- Seals the connector plate at the back of a robot's base against dust and splashes from floor washing.
- The plate is 5 mm steel, 450 × 150 mm, with 10 mm corner radii.
- It covers an opening of 400 × 100 mm with 15 mm corner radii, centred behind it.
- The wall round the opening is an unmachined iron casting.
- Six M6 × 18 screws pass through the joint, at 0 and ±213 mm along and ±63 mm across from the plate's centre. Their threads in the wall are 12 mm deep.
- The plate comes off for repairs to the cables.
- Needed: 400 a year.

A rough cast wall and a thin plate held at six points call for something soft and thick. A hard sheet would need more clamping than a 5 mm plate can spread over 213 mm between screws.

I use closed-cell foam, 6 mm thick, drawn down to about 4 mm. That takes up the casting's unevenness, and the cells do not soak up water. The M6 × 18 screws then still have 18 − 5 − 4 = 9 mm of thread.

The outline follows the plate and the window follows the opening, which leaves a 25 mm frame. The 6.6 mm screw holes keep almost 9 mm of foam on their outer side. It is one flat piece cut from sheet. Nothing limits the squeeze, so the fitter must tighten the screws evenly.

The model, in build123d:

```python
"""Connector gasket."""

from build123d import *

CLEAR = {3: 3.2, 4: 4.5, 5: 5.5, 6: 6.6, 8: 9, 10: 11, 12: 13.5, 16: 17.5}
FOAM = 6


def grid(dx, dy, nx=2, ny=2, centre=(0, 0)):
    return [(centre[0] + dx * (i - (nx - 1) / 2), centre[1] + dy * (j - (ny - 1) / 2)) for i in range(nx) for j in range(ny)]


COVER_CORNER = 10
PANEL_HOLE = (400, 100)
PANEL = (450, 150)
PANEL_PATTERN = grid((PANEL[0] - 24) / 2, PANEL[1] - 24, 3, 2)
size = PANEL
thick = FOAM
screws = PANEL_PATTERN
opening = PANEL_HOLE
holes = ()

with BuildPart() as plate:
    with BuildSketch():
        RectangleRounded(*size, COVER_CORNER)
        for d, places in [(CLEAR[6], screws)] * bool(screws) + list(holes):
            with Locations(places):
                Circle(d / 2, mode=Mode.SUBTRACT)
        if opening:
            RectangleRounded(*opening, 15, mode=Mode.SUBTRACT)
    extrude(amount=thick)

result = plate.part
```
